- Keeps the end turns of twelve motor coils off the steel core, one at each end; 6,000 a year.
- Datum: the core's end face and axis.
- Core: 53 mm outside, 30 mm bore, twelve teeth 4 mm wide with parallel sides. Slots run from 16.3 to 23 mm radius, with 2.4 mm mouths.
- The core has six 1.5 mm holes on a 48 mm circle, behind every second tooth.
- Coils lie from 16.9 to 22.1 mm radius. Their heads build up 1.5 mm at the inner end and 2.85 mm at the outer. Leads leave outward between coils.
- A fixed boss 28 mm across stands inside the bore near the core's face.
- Past the core's rear end, the housing's ribs reach in to 50.2 mm across.
- Paper liners 0.2 mm thick line the slots and run on 3 mm past each end of the core.
- 560 V DC drive: 3 mm of creepage from wire to core.
- 155 °C, winding tension, then resin impregnation.

Creepage sets the thickness: a 3 mm plate in the same star shape as the core, with the same slots, so paper liners can run straight through both. At 155 °C and under tight wire, many plastics creep. PPS with 40% glass holds its shape and fills thin walls in injection moulding.

Where the tight wire turns over each tooth, a sharp edge can cut its enamel. Both long edges of every tooth are therefore rounded to 0.5 mm. The round runs on along the slot's outer end, where the leads turn outward. The liner folds over the round, so the path to the core stays 3 mm.

The coil needs a stop at each end. Inside, a horn on each tooth, 3 mm wide to stand between the rounds, 1.1 mm thick and 2.5 mm high, passes the 1.5 mm of winding there and keeps it off the rotor. Outside runs a rim 1.1 mm thick and equally high, which backs all but the last 0.35 mm of the winding. It is open by 4 mm at every slot for the leads.

Six 1.3 mm pegs, 1.5 mm long, drop into the core's holes and hold the piece while the coils are wound. The 30.6 mm bore clears the boss by 1.3 mm. The 49.4 mm outside clears the housing's ribs by 0.4 mm.

The mould parts in the face that lies on the core. Rim, horns and pegs have 1° of draft away from it. The plate's slots, bore and outer edge would drag in the mould if they stood straight for 3 mm. They have 0.5°, with the slots opening away from the core; that takes 0.03 mm off each wall.

The model, in CadQuery:

```python
"""Coil insulator."""

import math
import cadquery as cq

STATOR_BORE, SLOTS, TOOTH_W, SLOT_MOUTH, SHOE_R, YOKE_R, SLOT_CORNER = 30, 12, 4, 2.4, 16.3, 23, 0.4
PEG_R = 24
PEG_D = 1.3
PEG_L = 1.5
PEGS = 6
INSULATOR_T = 3  # the creepage from the end turns to the stack
INSULATOR_D, INSULATOR_BORE, INSULATOR_WALL, INSULATOR_H, INSULATOR_GAP = 49.4, 30.6, 1.1, 5.5, 4
LINER_T = 0.2
WIRE_ROUND = 0.5  # where the tight wire turns over the teeth
DRAFT = INSULATOR_T * math.tan(math.radians(0.5))  # off each wall of the plate, at the coils' side


def polar(r, angle):
    return r * math.cos(math.radians(angle)), r * math.sin(math.radians(angle))


def sector(r_in, r_out, gap):
    """One of twelve ring segments, on +x, with parallel-sided gaps between them."""
    a_in, a_out = (180 / SLOTS - math.degrees(math.asin(gap / 2 / r)) for r in (r_in, r_out))
    return (
        cq.Workplane("XY")
        .moveTo(*polar(r_in, -a_in))
        .lineTo(*polar(r_out, -a_out))
        .threePointArc((r_out, 0), polar(r_out, a_out))
        .lineTo(*polar(r_in, a_in))
        .threePointArc((r_in, 0), polar(r_in, -a_in))
        .close()
    )


def slot_outline(inset=0):
    """The winding room of the slot on +x, between two parallel-sided teeth."""
    outline = sector(SHOE_R + inset, YOKE_R - inset, TOOTH_W + 2 * inset)
    return cq.Sketch().face(outline.val()).vertices().fillet(SLOT_CORNER + LINER_T - inset).reset()


def around(body, start=0):
    """Twelve copies of a body about the axis."""
    shape = body.val()
    return cq.Workplane("XY").polarArray(0, start, 360, SLOTS).eachpoint(lambda loc: shape.moved(loc))


# what is taken out of the plate opens away from the core
slot = (
    cq.Workplane("XY")
    .placeSketch(slot_outline(), slot_outline(-DRAFT).moved(cq.Location(cq.Vector(0, 0, INSULATOR_T))))
    .loft(ruled=True)
)

# the way from the bore into the slot on +x
mouth_l = 2 * (SHOE_R - STATOR_BORE / 2 + 1)
mouth = (
    cq.Workplane("XY", origin=(SHOE_R, 0, 0))
    .rect(mouth_l, SLOT_MOUTH)
    .workplane(offset=INSULATOR_T)
    .rect(mouth_l, SLOT_MOUTH + 2 * DRAFT)
    .loft(ruled=True)
)

# yoke and twelve teeth, the first on +x
insulator = cq.Workplane(obj=cq.Solid.makeCone(INSULATOR_D / 2, INSULATOR_D / 2 - DRAFT, INSULATOR_T))
insulator = insulator.cut(around(slot, 180 / SLOTS))
insulator = insulator.newObject(insulator.faces(">Z").val().innerWires()).edges().fillet(WIRE_ROUND)
insulator = insulator.cut(
    cq.Workplane(obj=cq.Solid.makeCone(INSULATOR_BORE / 2, INSULATOR_BORE / 2 + DRAFT, INSULATOR_T))
)
insulator = insulator.cut(around(mouth, 180 / SLOTS))

root_z = INSULATOR_T - 0.1  # rooted in the plate, since the slots' rounds reach under the rim

# the rim outside the coils, open over each slot for the leads
rim_r = INSULATOR_D / 2 - 0.2
rim = (
    sector(rim_r - INSULATOR_WALL, rim_r, INSULATOR_GAP)
    .extrude(INSULATOR_H - root_z, taper=1)
    .translate((0, 0, root_z))
)

# a horn keeps each coil off the rotor
horn = (
    cq.Workplane("XY", origin=(INSULATOR_BORE / 2 + INSULATOR_WALL / 2 + 0.1, 0, root_z))
    .placeSketch(cq.Sketch().rect(INSULATOR_WALL, TOOTH_W - 2 * WIRE_ROUND).vertices().fillet(0.3).reset())
    .extrude(INSULATOR_H - root_z, taper=1)
)

pegs = cq.Workplane("XY").polarArray(PEG_R, 0, 360, PEGS).circle(PEG_D / 2).extrude(-PEG_L, taper=1)

result = insulator.union(around(rim)).union(around(horn)).union(pegs)
```
